The emergency stop button of a robotic mower slides on two posts. Something must join the posts underneath, stop the button at the top of its stroke and carry the magnet that a switch watches. Datum: midway between the posts' lower ends, button up.

- Post ends: 6.7 mm across, at y = +17 and -17, each with a 4.1 mm clear hole 11 mm deep and, beyond it, a pilot for a 3.5 mm thread-forming screw.
- Each post runs in a fixed sleeve, 10.6 mm outside, whose end face is level with the post's end at rest. The button stops against these faces.
- Magnet: 6 mm across, 3 high. Its face belongs at the datum height, 2 mm below the switch, and moves 4 mm down with the button.
- Springs push the button up with 7 N at rest and 12 N when pressed.
- A closed roof lies 14 mm below the datum.
- Rain gets in here. 30,000 are needed yearly.

The forces are small, and they meet where they arise: each post pulls the yoke up against the sleeve round that same post. The middle hardly bends, so a flat plate 3 mm thick will do. I mould it in ASA, which doesn't mind the wet.

The plate is 12 mm wide and 46 long with ends rounded to 5 mm, so it covers the whole 10.6 mm end of each sleeve. Two 3.9 mm holes, 34 apart, pass the screws. These are 22 mm long: 3 mm lie in the plate and 11 in the post's clear hole, which leaves 8 for the pilot.

The magnet has to lie level with the top face, and its 3 mm would take the plate's full thickness. I add a round boss below, 9.5 mm across and 1.6 deep, so that the 6.1 mm pocket keeps a floor. The pocket opens upward, toward the switch, with no plastic in the gap. The magnet is 0.1 mm loose in it and must be glued in with epoxy: if it dropped onto the switch when the mower is turned over, the switch could miss a pressed button.

With the button down, the boss is 8.6 mm below the datum and the screw heads about 10, clear of the roof at 14.

The model, in FreeCAD:

```python
"""Stop yoke."""

import math
import FreeCAD as App
import Part
from FreeCAD import Vector

WALL = 3
DRAFT = 1.5
STOP_POSTS = 17
YOKE_W = 12
MID = (3.5, 2.8, 3.9, 8)


def tan(degrees):
    return math.tan(math.radians(degrees))


def oblong(length, width, radius, z):
    x, y = length / 2, width / 2
    a, b = x - radius, y - radius
    c = radius * math.sqrt(0.5)
    return Part.Wire([
        Part.LineSegment(Vector(-a, -y, z), Vector(a, -y, z)).toShape(),
        Part.Arc(Vector(a, -y, z), Vector(a + c, -b - c, z), Vector(x, -b, z)).toShape(),
        Part.LineSegment(Vector(x, -b, z), Vector(x, b, z)).toShape(),
        Part.Arc(Vector(x, b, z), Vector(a + c, b + c, z), Vector(a, y, z)).toShape(),
        Part.LineSegment(Vector(a, y, z), Vector(-a, y, z)).toShape(),
        Part.Arc(Vector(-a, y, z), Vector(-a - c, b + c, z), Vector(-x, b, z)).toShape(),
        Part.LineSegment(Vector(-x, b, z), Vector(-x, -b, z)).toShape(),
        Part.Arc(Vector(-x, -b, z), Vector(-a - c, -b - c, z), Vector(-a, -y, z)).toShape(),
    ])


def drafted(length, width, radius, start, end, draft=DRAFT):
    """An oblong carried from start to end along z, narrowing by the draft on the way."""
    inset = abs(end - start) * tan(draft)
    ends = [oblong(length, width, radius, start),
            oblong(length - 2 * inset, width - 2 * inset, radius - inset, end)]
    return Part.makeLoft(ends, True, True)


def peg(u, v, d, start, end, draft=0.0):
    """A boss or a core pin: d across at start, narrowing by the draft toward end."""
    foot, axis, length = Vector(u, v, start), Vector(0, 0, end - start), abs(end - start)
    if draft:
        return Part.makeCone(d / 2, d / 2 - length * tan(draft), length, foot, axis)
    return Part.makeCylinder(d / 2, length, foot, axis)


def make_stop_yoke():
    """Screwed under the button's posts, it stops the button at the top and takes the magnet away from the switch; z = 0 is its top."""
    yoke = drafted(YOKE_W, 2 * STOP_POSTS + YOKE_W, 5, 0, -WALL)
    yoke = yoke.fuse(peg(0, 0, 9.5, -WALL, -4.6, DRAFT)).removeSplitter()
    yoke = yoke.cut(peg(0, 0, 6.1, 0, -3))
    for side in (-1, 1):
        yoke = yoke.cut(peg(0, side * STOP_POSTS, MID[2], 1, -WALL - 1))
    return yoke.removeSplitter()


result = make_stop_yoke()
Part.show(result)
```
